A free piston in an underwater vehicle's ballast cylinder keeps sea water apart from the hull's air.
- Cylinder bore 84. The end caps' flat faces stand 122 mm apart, and the swept volume must be at least 0.5 L.
- Nothing drives it mechanically. Pumped water pushes it one way; on the way back only the hull's air, at 1 bar, moves it.
- It stops against either cap. Resting on the air-side cap it may see 10 bar on its wet face.
- On the air side a position sensor's wire is held on the axis by an M3 button-head screw. The head must not touch the cap.
- Two O-rings 77.5 x 3.5.
- Salt water on one side; 10 pieces a year.

One bar on 84 mm gives at most 554 N to bring the piston home, so friction rules the design. The grooves are 2.95 deep in a body of 83.8 mm, which squeezes the cord by only 13%. Two rings, 15.2 mm apart, back each other up and keep the piston from tilting and jamming.

At 26 mm long it leaves 96 mm of stroke, or 0.53 L.

The air side has a recess 64 across and 12 deep. The wire's screw sits down in it, so the rim meets the cap and the screw does not. That leaves a floor of 14 mm. With the rim on its stop and 10 bar behind, its stress is about 1.24 × 1 × (32 / 14)² = 6.5 MPa, small for PVC. The M3 thread is blind and its drill stops 6 mm short of the wet face, so it makes no leak path.

PVC is turned from bar and needs no protection from the sea.

CAD program (build123d, mm):

```python
"""Ballast piston. Sea water lies at -z, the hull's air at +z."""

from build123d import *

SLIP = 0.05
EDGE = 0.5  # lead-in chamfer
GROOVE_DEPTH = 2.8
GROOVE_WIDTH = 4.8
PITCH = {3: 0.5, 4: 0.7, 5: 0.8, 6: 1, 8: 1.25, 10: 1.5}
CHAMBER_BORE = 84
PISTON = 26
PISTON_GROOVES, PISTON_GROOVE_DEPTH = (3, 18.2), 2.95  # 13% squeeze, so that it slides
PISTON_RECESS_D, PISTON_RECESS, WIRE_TAP = 64, 12, 7
BASE = (Align.CENTER, Align.CENTER, Align.MIN)
HANG = (Align.CENTER, Align.CENTER, Align.MAX)


def half_section(*points):
    """A closed outline of (radius, z) corners, to be revolved about z."""
    with BuildSketch(Plane.XZ) as sketch:
        with BuildLine():
            Polyline(*points, close=True)
        make_face()
    return sketch.sketch


def on_face(z, points, down=False):
    """Places on the face at height z, whose z axis points out of it."""
    return [Pos(x, y, z) * Rot(180 * down, 0, 0) for x, y in points]


def drill(places, d, depth):
    with Locations(*places):
        Cylinder(d / 2, depth, align=HANG, mode=Mode.SUBTRACT)


def pilot_depth(d, depth):
    return round(depth + 1.6 * PITCH[d], 1)


def tap(places, d, depth):
    """Blind tapped holes, with the tap drill's run-out."""
    drill(places, d, depth)
    drill(places, d - PITCH[d], pilot_depth(d, depth))


def groove(radius, z, depth=GROOVE_DEPTH, width=GROOVE_WIDTH):
    revolve(half_section((radius - depth, z), (radius + 1, z), (radius + 1, z + width), (radius - depth, z + width)), Axis.Z, mode=Mode.SUBTRACT)


r = CHAMBER_BORE / 2 - 2 * SLIP
with BuildPart() as piston:
    Cylinder(r, PISTON, align=BASE)
    chamfer(piston.edges().filter_by(GeomType.CIRCLE), EDGE)
    for z in PISTON_GROOVES:
        groove(r, z, PISTON_GROOVE_DEPTH)
    drill(on_face(PISTON, [(0, 0)]), PISTON_RECESS_D, PISTON_RECESS)
    tap(on_face(PISTON - PISTON_RECESS, [(0, 0)]), 3, WIRE_TAP)

result = piston.part
```
